Closing the rear of a servo motor, this part carries a 20 x 47 x 14 ball bearing that must slide (950 N, from z = 0, a 2.5 mm wave washer behind it) and, at z = 22, an encoder; 20,000 a year, sealed to IP67 against dust and brief immersion. With z rearward from the frame joint and x toward the connectors, the frame has a 122.5 mm bore 5.5 deep, M5 threads at 60, 150, 240 and 330 degrees on 132 mm and a 5 mm dowel at 120 on 136; the encoder has a 30 mm pilot and M3 screws at 45, 180 and 315 on 66 mm, its cover M3 screws in 5 mm sleeves at 72, 144, 216 and 288 on 94 mm and at x 49, y ±24. On the plane x = 65 sit a connector box (M4 at y -12.7 and 35.7, z 13.5) and an earth lug (M4 at y 22.7, z 12), and a 15.2 x 6.6 plug enters at y 6, z 10.7. Into the hollow reach the winding's link board, 109 mm across with live pins up to z = 7, and the plug's socket, up to z = 14.7.

Three round fits must share one axis: frame register, bearing and encoder pilot. They are turned in one chucking in an A380 die casting. The bearing seat is 47.02 mm, so the outer ring slides, and its floor lies at z = 16.5, which is the ring's 14 plus 2.5 for the washer.

A slide in the die forms the side window, 19.5 x 10.5 mm at its mouth, so the plug passes with room to spare. The face round it is milled flat at x = 65 and kept free of paint, because the earth lug needs bare metal.

The M5 heads are sunk 15 mm. A 20 mm screw with a 1.6 mm spring washer then reaches 11.4 mm into the frame, and nothing stands in the way of the encoder cover. Each cover screw has a counterbore of 5.3 mm, 1.2 deep, where its sleeve bottoms and locates the cover. The register has a groove for a 1.5 mm O-ring, and pockets in the thick side lands keep the casting's walls even.

The model, in FreeCAD:

```python
"""Rear shield."""

import FreeCAD as App
import Part
from FreeCAD import Vector
from math import acos, asin, atan2, cos, degrees, hypot, radians, sin, sqrt, tan

FLANGE = 130
STOCK = 0.5
LEAD_IN = 0.5
CAST_DRAFT = 1.5
CORE_DRAFT = 3
SIDE_W, CROWN, EAR_R, CHANNEL_R = 84, 1.7, 2, 12
FRAME_Z = 18
FRAME_L = 65
REAR_L = 22
REAR_Z = FRAME_Z + FRAME_L
TIE_PCD = 136
TIE_CLEAR = 5.5
REAR_TIE_PCD = 132
REAR_TIE_ANGLE = 60
TIE_SINK_D = 9.525
TIE_SINK_DEPTH = 15
REAR_DOWEL_CORE_D = 6.1
REAR_DOWEL_CORE_L = 5.5
REAR_DOWEL_ANGLE = 120
LAND_WALL, LAND_CORNER, LAND_FILLET, PAD_LAND = 2.4, 1.3, 0.6, 30
BACK_POCKET, SNOUT_POCKET, PAD_POCKET = (60, 15, 39.4, 14.5), (60, 22.5, 39.4, 14.5), (62.3, 21, 39.4, 8.5)
STATOR_D = 122
REGISTER_L, REGISTER_WALL = 5.5, 2.8
REGISTER_STOCK = 0.25  # the stack stretches the frame, so its registers are bored last, true to the stator's bore
BACK_BORE, REGISTER_PLAY = STATOR_D + 2 * REGISTER_STOCK, 0.02  # H7/j6, at its mean play
SEAL_AT = 2
SEAL_W = 2
SEAL_DEPTH = 1.2
B6204 = (20, 47, 14, 28.6)
REAR_BEARING_Z = 83
WAVE_GAP = 2.5
HUB_WALL = 3.8
WEB_T = 3.8
RIB_T = 3
BOSS_D = 8
REAR_FLOOR, REAR_WEB = REAR_BEARING_Z + B6204[2] + WAVE_GAP - REAR_Z, REAR_L - WEB_T
PAD_HOLES, PAD_HOLE_D, PAD_HOLE_L = [(57, 29.5), (50, 37)], 4.8, 12
REAR_HUB_OUT, REAR_RIB_H, HOOD_BOSS_H, BASE_BOSS_H, REAR_SLIDE_FIT = 1, 4, 7.4, 3, 0.02
M4_THREAD = 8.4
M4_DRILL = 10
EARTH_THREAD, EARTH_DRILL = 7.3, 8.9
HOOD_THREAD, HOOD_DRILL = 8, 9.5
HEADER_Y = 6
PILOT_D = 30
BASE_PCD = 66
BASE_ANGLES = (45, 180, 315)  # uneven, so that the encoder goes on one way only
HOOD_PCD = 94
SNOUT_SCREW_X = 49
SNOUT_SCREW_Y = 24
SLEEVE_OUT = 1.2
SLEEVE_SEAT_D = 5.3
POWER_DROP = 11.5
FOOT_W = 57.6
FOOT_SCREW_Z = 96.5
FOOT_SCREW_SPAN = 48.4
WINDOW_W, WINDOW_L, WINDOW_Z, WINDOW_R, WINDOW_X = 19.5, 10.5, 93.7, 2, 53
EARTH_Y = 22.7
EARTH_Z = 95
PAD_BOSS_X = 51.5
CROWN_R = ((SIDE_W / 2) ** 2 + CROWN ** 2) / 2 / CROWN
ORIGIN, Y_DIR, Z_DIR = Vector(0, 0, 0), Vector(0, 1, 0), Vector(0, 0, 1)


def polar(radius, angle):
    return radius * cos(radians(angle)), radius * sin(radians(angle))


def circle_of(pcd, count, first):
    return [polar(pcd / 2, first + k * 360 / count) for k in range(count)]


def lean(height, draft=CAST_DRAFT):
    return height * tan(radians(draft))


def contour(corners, inset, z):
    """A closed wire at z, drawn in by the inset: arcs (x, y, radius, first angle, last angle), joined by lines.

    The corners run counterclockwise; an arc that runs clockwise is hollow.
    """
    spans = []
    for x, y, radius, first, last in corners:
        radius += inset if last < first else -inset
        if radius > 0:
            start, end = [Vector(x, y, z) + Vector(*polar(radius, angle), 0) for angle in (first, last)]
            arc = Part.makeCircle(radius, Vector(x, y, z), Z_DIR, min(first, last), max(first, last))
        else:  # a sharp corner
            reach = radius / cos(radians((last - first) / 2))
            start = end = Vector(x, y, z) + Vector(*polar(reach, (first + last) / 2), 0)
            arc = None
        spans.append((start, arc, end))
    edges = []
    for before, (start, arc, end) in zip(spans[-1:] + spans[:-1], spans):
        if (start - before[2]).Length > 1e-6:
            edges.append(Part.makeLine(before[2], start))
        if arc:
            edges.append(arc)
    return Part.Wire(edges)


def turned(corners):
    """The solid of half a section through the axis, corners (r, z)."""
    points = [Vector(r, 0, z) for r, z in corners]
    return Part.Face(Part.makePolygon(points + points[:1])).revolve(ORIGIN, Z_DIR, 360)


def drafted(corners, root, tip, draft):
    """The contour, laid at z = root and extruded to z = tip, narrowing by the draft."""
    return Part.makeLoft([contour(corners, 0, root), contour(corners, lean(abs(tip - root), draft), tip)], True, True)


def rounded(shape, z, radius):
    """The shape with the edges of its face at z rounded."""
    return shape.makeFillet(radius, [e for e in shape.Edges if abs(e.CenterOfMass.z - z) < 0.01])


def bar(start, end, width, corner=0):
    """The corners of a bar along x."""
    near, far, side = start + corner, end - corner, width / 2 - corner
    return [(far, -side, corner, -90, 0), (far, side, corner, 0, 90), (near, side, corner, 90, 180), (near, -side, corner, 180, 270)]


def tongue(near, far, width):
    """The corners of a slot along x, with its round ends about near and far."""
    return [(far, 0, width / 2, -90, 90), (near, 0, width / 2, 90, 270)]


TAP_DRILL = {3: 2.5, 4: 3.3}


def tapped(d, thread, depth, point=140):
    """The room of a blind tapped hole that runs from the origin toward -z."""
    r = TAP_DRILL[d] / 2
    return turned([(0, 0), (d / 2, 0), (d / 2, -thread), (r, -thread), (r, -depth), (0, -depth - r / tan(radians(point / 2)))])


def cored(d, depth, mouth, way):
    """The room of a cast hole that runs from its mouth toward +z (way = 1) or -z (way = -1)."""
    return Part.makeCone(d / 2, d / 2 - lean(depth, CORE_DRAFT), depth, mouth, Vector(0, 0, way))


def body_outline(half, pad):
    """The shields' outline: crowned sides and corner channels; pad: how far a flat for the terminal box stands out on +x."""
    w, middle = SIDE_W / 2, half - CROWN_R
    rise = degrees(asin((w - EAR_R) / (CROWN_R - EAR_R)))
    ear = middle + polar(CROWN_R - EAR_R, rise)[0]
    channel = (w + CHANNEL_R, w + CHANNEL_R, CHANNEL_R, 270, 180)
    side = [(ear, EAR_R - w, EAR_R, -90, -rise), (middle, 0, CROWN_R, -rise, rise), (ear, w - EAR_R, EAR_R, rise, 90), channel]

    # the flat runs out into the crown at 45 degrees
    low = POWER_DROP - FOOT_W / 2
    foot = degrees(acos((half + pad - low - middle) / sqrt(2) / CROWN_R)) - 45
    x, y = polar(CROWN_R, foot)
    corners = [side[0], (middle, 0, CROWN_R, -rise, foot), (middle + x, y, 0, 180 + foot, 135), (half + pad, low, 0, -45, 0),
               (half + pad - EAR_R, w - EAR_R, EAR_R, 0, 90), channel]
    for turn in (90, 180, 270):
        c, s = cos(radians(turn)), sin(radians(turn))
        corners += [(x * c - y * s, x * s + y * c, radius, first + turn, last + turn) for x, y, radius, first, last in side]
    return corners


def register_corners(bore, z, way):
    """The turned profile of a register with its O-ring groove, from its root at z to its tip."""
    r, floor = (bore - REGISTER_PLAY) / 2, bore / 2 - SEAL_DEPTH
    steps = [(r, 0), (r, SEAL_AT), (floor, SEAL_AT), (floor, SEAL_AT + SEAL_W), (r, SEAL_AT + SEAL_W), (r, REGISTER_L - LEAD_IN), (r - LEAD_IN, REGISTER_L)]
    return [(radius, z + way * along) for radius, along in steps]


REAR_TIES = circle_of(REAR_TIE_PCD, 4, REAR_TIE_ANGLE)
HOOD_EARS, SNOUT_EARS = circle_of(HOOD_PCD, 5, 0)[1:], [(SNOUT_SCREW_X, side * SNOUT_SCREW_Y) for side in (1, -1)]
HOOD_SCREWS = HOOD_EARS + SNOUT_EARS
BASE_SCREWS = [polar(BASE_PCD / 2, angle) for angle in BASE_ANGLES]
REAR_DOWEL = polar(TIE_PCD / 2, REAR_DOWEL_ANGLE)
FOOT_SCREWS = [POWER_DROP - FOOT_SCREW_SPAN / 2, POWER_DROP + FOOT_SCREW_SPAN / 2]


def land_core(angle, half, sizes):
    """A pocket that follows the crown in the land at that angle; it runs from z = 0 toward -z."""
    radius, start, end, depth = sizes
    middle, crown = half - CROWN_R, CROWN_R - LAND_WALL
    outer, inner = crown - LAND_CORNER, radius + LAND_CORNER  # where the centres of the corners lie
    low, high = start + LAND_CORNER, end - LAND_CORNER
    out_low, out_high = [degrees(asin(y / outer)) for y in (low, high)]
    in_low, in_high = [degrees(asin(y / inner)) for y in (low, high)]
    plan = [
        (middle + polar(outer, out_low)[0], low, LAND_CORNER, -90, out_low),
        (middle, 0, crown, out_low, out_high),
        (middle + polar(outer, out_high)[0], high, LAND_CORNER, out_high, 90),
        (polar(inner, in_high)[0], high, LAND_CORNER, 90, 180 + in_high),
        (0, 0, radius, in_high, in_low),
        (polar(inner, in_low)[0], low, LAND_CORNER, 180 + in_low, 270),
    ]
    room = rounded(drafted(plan, 0, -depth, 2), -depth, LAND_FILLET)
    if angle % 90 > 45:
        room = room.mirror(ORIGIN, Y_DIR)
    return room.rotated(ORIGIN, Z_DIR, round(angle / 90) * 90)


# the terminal box's seat: x along y, y along z, facing +x
PAD_FACE = App.Placement(Vector(FLANGE / 2, 0, 0), App.Rotation(Vector(1, 1, 1), 120))
PAD_SCREWS, PAD_EARTH = [(y, FOOT_SCREW_Z - REAR_Z) for y in FOOT_SCREWS], (EARTH_Y, EARTH_Z - REAR_Z)


def on_pad(shape, x, y):
    """The shape, moved from the origin to that point of the terminal box's seat."""
    return shape.transformed((PAD_FACE * App.Placement(Vector(x, y, 0), App.Rotation())).toMatrix())


def lies_on(edge, shapes):
    """Whether the middle of the edge lies on the surface of one of the shapes."""
    middle = Part.Vertex(edge.valueAt((edge.FirstParameter + edge.LastParameter) / 2))
    return any(middle.distToShape(shell)[0] < 0.005 for shape in shapes for shell in shape.Shells)


def standing(plan, height, angle=0):
    """A rib or boss that stands on the web, turned to that angle."""
    tip = REAR_WEB - height
    return rounded(drafted(plan, REAR_WEB + 1, tip, CORE_DRAFT), tip, 1).rotated(ORIGIN, Z_DIR, angle)


def rear_room():
    """The ribbed hollow of the rear shield"""
    tip, ring = -REGISTER_L - STOCK, STATOR_D / 2 - REGISTER_WALL
    hub, hub_end = B6204[1] / 2 + HUB_WALL, -REAR_HUB_OUT - STOCK

    ribs = [standing(bar(B6204[1] / 2, STATOR_D / 2, RIB_T + 0.5), REAR_RIB_H, degrees(atan2(y, x))) for x, y in HOOD_EARS]

    hood_bosses = []
    boss_r, boss_tip = BOSS_D / 2 + 0.3, REAR_WEB - HOOD_BOSS_H
    for x, y in HOOD_EARS:
        boss = Part.makeCone(boss_r - lean(HOOD_BOSS_H + 1, CORE_DRAFT), boss_r, HOOD_BOSS_H + 1, Vector(x, y, boss_tip))
        hood_bosses.append(rounded(boss, boss_tip, 1))
    for x, y in SNOUT_EARS:
        plan = tongue(hypot(x, y), hypot(x, y) + BOSS_D, 2 * boss_r)
        hood_bosses.append(standing(plan, HOOD_BOSS_H, degrees(atan2(y, x))))

    base_bosses = [standing(tongue(BASE_PCD / 2 - BOSS_D - 1, BASE_PCD / 2, BOSS_D - 1), BASE_BOSS_H, angle) for angle in BASE_ANGLES]

    pad_boss = standing(bar(PAD_BOSS_X, PAD_BOSS_X + 2 * BOSS_D, BOSS_D - 0.5, 2), REAR_WEB + REAR_Z - FOOT_SCREW_Z + 3.5)
    pad_boss = pad_boss.translated(Vector(0, FOOT_SCREWS[0], 0))

    room = turned([(hub, tip), (ring, tip), (ring - lean(REAR_WEB - tip), REAR_WEB), (hub + lean(REAR_WEB - hub_end), REAR_WEB), (hub, hub_end)])
    room = rounded(room, REAR_WEB, 2)
    for stands in (ribs, base_bosses, hood_bosses, [pad_boss]):
        before = room
        room = before.cut(stands)
        # the edges where the ribs and bosses meet the walls of the hollow
        roots = [e for e in room.Edges if not e.Degenerated and lies_on(e, stands) and lies_on(e, [before])]
        room = room.makeFillet(0.9, roots)
    return room


def rear_window():
    """The room of the window for the phase plug"""
    plan = bar(-WINDOW_W / 2, WINDOW_W / 2, WINDOW_L, WINDOW_R)
    window = drafted(plan, STOCK, STOCK + WINDOW_X - FLANGE / 2, CORE_DRAFT)
    return on_pad(window, HEADER_Y, WINDOW_Z - REAR_Z)


REAR_SEAT_R = (B6204[1] + REAR_SLIDE_FIT) / 2
REAR_BORE = [(REAR_SEAT_R + LEAD_IN, -REAR_HUB_OUT), (REAR_SEAT_R, LEAD_IN - REAR_HUB_OUT), (REAR_SEAT_R, REAR_FLOOR), (PILOT_D / 2, REAR_FLOOR), (PILOT_D / 2, REAR_L - LEAD_IN), (PILOT_D / 2 + LEAD_IN, REAR_L)]

# the body's draft starts at the cast face, below the machined one
body = body_outline(FLANGE / 2, 2 * STOCK)
shield = Part.makeLoft([contour(body, lean(z + STOCK, 1.2), z) for z in (0, REAR_L)], True, True)
shield = shield.fuse(turned([(0, 0), *register_corners(BACK_BORE, 0, -1), (0, -REGISTER_L)]))
shield = shield.cut(rear_room())
shield = shield.cut(rear_window())

ahead, inside, back = -REGISTER_L - 2, STATOR_D / 2 - 2 * REGISTER_WALL, REAR_L + STOCK
shield = shield.cut(turned([(0, ahead), (inside, ahead), (inside, -REAR_HUB_OUT), *REAR_BORE, (PILOT_D / 2 + LEAD_IN, REAR_L + 2), (0, REAR_L + 2)]))

pad_pocket = land_core(PAD_LAND, FLANGE / 2, PAD_POCKET).mirror(ORIGIN, Z_DIR)
shield = shield.cut(pad_pocket.translated(Vector(0, 0, -STOCK)))
for angle in (*range(REAR_TIE_ANGLE, 360, 90), *range(REAR_DOWEL_ANGLE, 360, 90)):
    core = land_core(angle, FLANGE / 2, SNOUT_POCKET if angle == 360 - PAD_LAND else BACK_POCKET)
    shield = shield.cut(core.translated(Vector(0, 0, back)))

shield = shield.cut(cored(REAR_DOWEL_CORE_D, REAR_DOWEL_CORE_L, Vector(*REAR_DOWEL, -STOCK), 1))
shield = shield.cut([cored(PAD_HOLE_D, PAD_HOLE_L, Vector(x, y, back), -1) for x, y in PAD_HOLES])

shield = shield.cut([Part.makeCylinder(TIE_SINK_D / 2, TIE_SINK_DEPTH + 1, Vector(x, y, REAR_L - TIE_SINK_DEPTH)) for x, y in REAR_TIES])
shield = shield.cut([Part.makeCylinder(TIE_CLEAR / 2, REAR_L + 2, Vector(x, y, -1)) for x, y in REAR_TIES])

base_depth = WEB_T + BASE_BOSS_H + 1
shield = shield.cut([Part.makeCylinder(3 / 2, base_depth + 1, Vector(x, y, REAR_L - base_depth)) for x, y in BASE_SCREWS])

shield = shield.cut([tapped(3, HOOD_THREAD, HOOD_DRILL).translated(Vector(x, y, REAR_L)) for x, y in HOOD_SCREWS])
shield = shield.cut([Part.makeCylinder(SLEEVE_SEAT_D / 2, SLEEVE_OUT + 1, Vector(x, y, REAR_L - SLEEVE_OUT)) for x, y in HOOD_SCREWS])

# milled and kept free of paint: the earth lug and the box lie on bare metal
shield = shield.cut(Part.makeBox(5, FLANGE, REAR_L + 2, Vector(FLANGE / 2, -FLANGE / 2, -1)))
shield = shield.cut([on_pad(tapped(4, M4_THREAD, M4_DRILL), *p) for p in PAD_SCREWS])
shield = shield.cut(on_pad(tapped(4, EARTH_THREAD, EARTH_DRILL), *PAD_EARTH))

result = shield
Part.show(result)
```
